The front end of a sealed battery tube needs a closure for 100 m of fresh or salt water (1 MPa). Depths are from the tube's end face.

- Tube: aluminium, 84 mm outside. Bore 78.4 mm to 8.3 mm deep, narrowing to a smooth 77 mm from 10.3 to 26 mm. Three radial holes for M3 countersunk screws, 6 mm deep in, at 90, 210 and 330°.
- O-rings to use: 72 x 3 mm.
- Battery pack inside: its face at 27.5 mm. A 3 mm dowel, 32.5 mm below the axis, must keep it from turning.
- To be carried outside, within 31 mm of the axis: a zinc disc, 20 x 10 mm, on an M4 screw, replaceable with the tube shut; and a vent plug for a 10.2 mm hole, with a 16 mm flange and a 14 mm nut inside.
- A foam ring, 76 x 62 mm, is stuck on the front face.
- The closure must come out with a screwdriver.
- 40 a year.

Seals need round, smooth grooves, so the cap is turned, from 6061 like the tube, and hard anodised.

A 6 mm flange rests on the tube's end. The 76.85 mm spigot carries two grooves, 2.4 mm deep to the bore, which squeeze the 3 mm cords by 20%. The M3 threads lie outside both seals and are blind.

The floor is 8 mm thick over a 58 mm recess: 1.24 x 1 MPa x (29/8)² = 16 MPa, and about 50 MPa at the vent's hole. The zinc disc sits on a central boss, 12 mm across and 5 mm high. It gives its blind M4 thread depth and leaves over 3 mm of metal beneath, so the disc is changed with the seal untouched. Anodising insulates, so the boss's end face and the M3 and M4 threads are masked from it: the zinc protects only what it touches through bare metal, and the M3 screws join the tube to it. The vent stands 18.5 mm off the axis, clear of the disc outside and of the recess wall inside.

A reamed hole in the rim holds the dowel. Two notches in the flange take the screwdriver.

The model, in CadQuery:

```python
"""Battery cap. The battery's nose, with its vent, its anode and the pack's dowel."""

import math
import cadquery as cq

SIDES = (1, -1)  # of the two pry notches, at +x and -x
PITCH = {2: 0.4, 2.5: 0.45, 3: 0.5, 4: 0.7, 5: 0.8, 10: 1.5}
LEAD_IN = 0.5
TUBE_WALL = 4
SEAT_STEP = 1
MOUTH_STEP, MOUTH_L, MOUTH_CONE = 0.7, 8.3, 2  # the O-rings pass the screw holes untouched
CELL_D = 84
CAP_FLANGE, CAP_L, CAP_WALL, CAP_RIM, CAP_PLAY = 6, 30, 8, 9.5, 0.15
CAP_SCREW_Z = 12
CAP_SCREW_ANGLES = (90, 210, 330)
CAP_THREAD = 6.2
GROOVES, GROOVE_W, GROOVE_DEPTH = (17, 23), 4, 2.4  # piston seal for a 3 mm cord, squeezed 20% and filled 74%
PRY_H, PRY_LAND = 2, 0.2  # two notches in each flange take a screwdriver's blade
PORT_D = 10.2
CELL_VENT_R = 18.5
ANODE_BOSS = (12, 5)
BLIND_THREAD = 7.2
KEY_AT = (0, -32.5)
KEY_D = 3
KEY_HOLE = 7


def sin(angle):
    return math.sin(math.radians(angle))


def cos(angle):
    return math.cos(math.radians(angle))


def polar(r, angle):
    return (r * cos(angle), r * sin(angle))


def turned(profile):
    """A solid of revolution about z from (r, z) corners."""
    return cq.Workplane("XZ").polyline(profile).close().revolve(360, (0, 0, 0), (0, 1, 0))


def rod(at, along, d, length):
    """A round bar or bore from a point along a direction."""
    return cq.Workplane(cq.Plane(origin=at, normal=along)).circle(d / 2).extrude(length)


def tapped(at, along, d, depth):
    """A blind thread with its tap drill's run-on."""
    return rod(at, along, d, depth).union(rod(at, along, d - PITCH[d], depth + 2 * PITCH[d]))


def drilled(at, d, depth):
    """A blind hole, straight down, with its drill's point."""
    return turned([(0, 0), (d / 2, 0), (d / 2, -depth), (0, -depth - 0.3 * d)]).translate(at)


def seat_d(d):
    return d - 2 * TUBE_WALL + SEAT_STEP


def cap_radii(d):
    """Of the spigot, the grooves' root and the recess."""
    return (seat_d(d) - CAP_PLAY) / 2, seat_d(d) / 2 - GROOVE_DEPTH, seat_d(d) / 2 - CAP_RIM


def cap_land(d):
    """From the flange to the spigot: it fills the tube's mouth under the screws."""
    spigot, end = cap_radii(d)[0], CAP_FLANGE + MOUTH_L - 0.3
    return [(spigot + MOUTH_STEP, CAP_FLANGE), (spigot + MOUTH_STEP, end), (spigot, end + MOUTH_CONE)]


def cap_threads(d):
    return [((*polar(cap_radii(d)[0] + MOUTH_STEP, angle), CAP_SCREW_Z), (*polar(-1, angle), 0), 3, CAP_THREAD) for angle in CAP_SCREW_ANGLES]


def pry_floor(d):
    return seat_d(d) / 2 + MOUTH_STEP + PRY_LAND


def end_cap(d, ports, threads):
    """The wet face lies on z = 0, with a boss for an anode; the spigot carries two O-rings and three radial threads, the flange two pry notches."""
    spigot, root, recess = cap_radii(d)
    grooves = [corner for z in GROOVES for corner in ((spigot, z), (root, z), (root, z + GROOVE_W), (spigot, z + GROOVE_W))]
    body = turned([(0, 0), (d / 2 - LEAD_IN, 0), (d / 2, LEAD_IN), (d / 2, CAP_FLANGE), *cap_land(d), *grooves, (spigot, CAP_L - 1), (spigot - 1, CAP_L),
                   (recess, CAP_L), (recess, CAP_WALL), (0, CAP_WALL)])
    boss = cq.Workplane("XY").circle(ANODE_BOSS[0] / 2).extrude(-ANODE_BOSS[1])
    bores = cq.Workplane("XY").pushPoints(ports).circle(PORT_D / 2).extrude(CAP_WALL)
    notches = (
        cq.Workplane("XY", origin=(0, 0, CAP_FLANGE - PRY_H))
        .pushPoints([(side * (pry_floor(d) + TUBE_WALL), 0) for side in SIDES])
        .box(2 * TUBE_WALL, d, PRY_H, centered=(True, True, False))
    )
    body = body.union(boss).cut(bores).cut(notches)
    for hole in (*cap_threads(d), *threads):
        body = body.cut(tapped(*hole))
    return body


CELL_VENT_PORT = (0, CELL_VENT_R)
ANODE_THREADS = [((0, 0, -ANODE_BOSS[1]), (0, 0, 1), 4, BLIND_THREAD)]
KEY_SEAT = ((*KEY_AT, CAP_L), KEY_D, KEY_HOLE)

cap = end_cap(CELL_D, [CELL_VENT_PORT], ANODE_THREADS).cut(drilled(*KEY_SEAT))

result = cap
```
